Six of these per drone, 600 a year, each hold a removable rotor arm, whose 37.86 mm round spigot enters 54 mm deep, carries its own O-ring and has a 4.12 mm keyway on top, 12.5 mm long and open at the tip. Measured from the mouth along the axis, the hub's sheet lies against the back at 61 mm with four M4 at ±9 across and ±13 up; there a connector, 16 x 9 mm with a 24 x 13 x 1.5 mm flange, their two lower corners cut off by 3 and 5 mm, must float 0.6 mm each way, a 3 mm code pin stands at 3.5 across and 12 up in any of the four quarters, and a 6 mm wide foam ring that seals the hull sits from 8.5 mm. On top, where the hull has a notch 19 mm wide, 28.5 mm above the axis, a latch's catch with two M2.5 screws, 8.5 mm apart across the axis and 3.5 mm from the mouth, pulls with 76 N, and the rotor lifts with up to 88 N at 368 mm outside the mouth, in rain and dust.

At the back the rotor's lift makes 88 N x 429 mm = 38 N m. A tube turned from 6061-T6 bar takes this easily: at the 40.2 mm neck round the 38 mm bore the wall is 1.1 mm, the modulus 1,286 mm³ and the stress 29 MPa. Hard anodising lets the spigot slide many times.

The bore is 54.5 mm deep, so the arm stops on the mouth and not on the floor. That floor is 6.5 mm thick and is tapped right through for the M4 screws. A window with a recess 1.7 mm deep traps the connector's flange and leaves it 0.6 mm of float.

Two ribs keep the foam ring in place. A thicker band at 44 mm holds a 4 mm key pin, which enters the keyway first. The lug is milled in one with the head, so the latch pulls on metal alone. All four code holes are drilled, so one socket serves every place.

CAD program (build123d, mm):

```python
"""Socket."""

import math
from build123d import *

GLUE = 0.1  # added to the lug's corner radius
STUB_SEAL_T = 6
ROOT_D = 54
ARM_PAD_RISE = 1.5  # the flat under its latch
SOCKET_D, SOCKET_L, SOCKET_DEPTH = 38, 61, 54.5
SOCKET_HEAD_D, SOCKET_BAND_D, SOCKET_WAIST_D = 43, 44.5, 40.2
SOCKET_HEAD_L, SOCKET_RIB_L, KEY_BAND_L = 7, 1.5, 5.5
STUB_SEAL_AT = SOCKET_HEAD_L + SOCKET_RIB_L  # between two ribs
LUG_W, LUG_CORNER = 14, 3  # it stands up through a notch in the hull and carries the catch, so the latch pulls on metal alone
LUG_THREAD_L, LUG_DRILL_L = 5.5, 7
SOCKET_HOLES = [(x, y) for x in (-9, 9) for y in (-13, 13)]  # four M4 hold it to the hub, and set its key upright
LEAD_IN = 0.5
KEY_D = 4
KEY_AT = 44
KEY_PRESS = 0.03
CODE_AT = (3.5, 12)
CODE_D = 3
PLUG_BODY = (16, 9, 9, 2, 3)
RECEPTACLE_FLANGE = (24, 13, 1.5, 3, 5)
FLOAT, FLOAT_DEPTH = 0.6, 1.7  # the receptacle floats so far each way, its flange caught behind the socket; it comes out with that
SCREW_PITCH = 8.5
CATCH_HOLES = (SOCKET_HEAD_L / 2, 0, 90)
UP = (Align.CENTER, Align.CENTER, Align.MIN)


def cos(degrees):
    return math.cos(math.radians(degrees))


def hole_pair(seat, pair):
    """Places of the two screws of a fitting."""
    return [seat * Pos(*pair[:2]) * Rot(0, 0, pair[2]) * Pos(side * SCREW_PITCH / 2, 0) for side in (-1, 1)]


INWARD = Rot(0, -90, 0) * Rot(0, 0, -90)  # socket and spigot: z into the body, y up
LUG_TOP = ROOT_D / 2 + ARM_PAD_RISE
ARM_SEAT = Pos(0, 0, LUG_TOP) * Rot(0, 0, 180)
LUG_HOLES = hole_pair(INWARD.inverse() * ARM_SEAT, CATCH_HOLES)  # in the socket


def turned(section):
    with BuildPart() as solid:
        with BuildSketch(Plane.XZ):
            with BuildLine():
                Polyline([(d / 2, z) for d, z in section], close=True)
            make_face()
        revolve()
    return solid.part


def socket_outside():
    """From the head to the back: the seal's groove between its ribs, and a band round the key."""
    ramp, band = SOCKET_BAND_D - SOCKET_WAIST_D, (KEY_AT - KEY_BAND_L / 2, KEY_AT + KEY_BAND_L / 2)
    rib = STUB_SEAL_AT + STUB_SEAL_T
    return [(SOCKET_HEAD_D, SOCKET_HEAD_L), (SOCKET_HEAD_D, STUB_SEAL_AT), (SOCKET_WAIST_D, STUB_SEAL_AT), (SOCKET_WAIST_D, rib),
            (SOCKET_BAND_D, rib), (SOCKET_BAND_D, rib + SOCKET_RIB_L - LEAD_IN), (SOCKET_WAIST_D, rib + SOCKET_RIB_L),
            (SOCKET_WAIST_D, band[0] - ramp), (SOCKET_BAND_D, band[0]), (SOCKET_BAND_D, band[1]), (SOCKET_WAIST_D, band[1] + LEAD_IN),
            (SOCKET_WAIST_D, SOCKET_L - LEAD_IN), (SOCKET_WAIST_D - 2 * LEAD_IN, SOCKET_L)]


def socket_head():
    with BuildSketch() as head:
        Circle(SOCKET_HEAD_D / 2)
        Rectangle(LUG_W, LUG_TOP, align=(Align.CENTER, Align.MIN))
        fillet(head.vertices().filter_by(lambda v: SOCKET_D / 2 < v.Y < SOCKET_HEAD_D / 2), LUG_CORNER + GLUE)
    return head.sketch


def keyed(sizes, play=0):
    """An outline of the arm's connector, or the room round it."""
    width, height, _, corner, cut = sizes
    with BuildSketch() as outline:
        Rectangle(width + 2 * play, height + 2 * play)
        chamfer(outline.vertices().group_by(Axis.Y)[0], cut + 2 * play * (1 - cos(45)))
        fillet(outline.vertices(), corner + play)
    return outline.sketch


blank = turned([(SOCKET_D + 2 * LEAD_IN, 0), (SOCKET_HEAD_D, 0), *socket_outside(),
                (0, SOCKET_L), (0, SOCKET_DEPTH), (SOCKET_D, SOCKET_DEPTH), (SOCKET_D, 3 * LEAD_IN)])
head, (window, recess) = socket_head(), (Pos(0, 0, SOCKET_L) * keyed(sizes, FLOAT) for sizes in (PLUG_BODY, RECEPTACLE_FLANGE))
with BuildPart() as socket:
    add(blank)
    with BuildSketch():
        add(head)
        Circle(SOCKET_WAIST_D / 2, mode=Mode.SUBTRACT)
    extrude(amount=SOCKET_HEAD_L)
    extrude(window, amount=SOCKET_DEPTH - SOCKET_L, mode=Mode.SUBTRACT)
    extrude(recess, amount=-FLOAT_DEPTH, mode=Mode.SUBTRACT)
    with Locations((0, 0, SOCKET_L)):
        with Locations(*SOCKET_HOLES):
            Hole(2, SOCKET_L - SOCKET_DEPTH)  # M4
        with GridLocations(2 * CODE_AT[0], 2 * CODE_AT[1], 2, 2):
            Hole((CODE_D - KEY_PRESS) / 2, SOCKET_L - SOCKET_DEPTH)
    with Locations(Location((0, 0, KEY_AT), (-90, 0, 0))):
        Cylinder((KEY_D - KEY_PRESS) / 2, SOCKET_BAND_D, align=UP, mode=Mode.SUBTRACT)
    with Locations(*LUG_HOLES):
        Hole(1.25, LUG_THREAD_L)  # M2.5
        Hole(1.025, LUG_DRILL_L)

result = socket.part
```
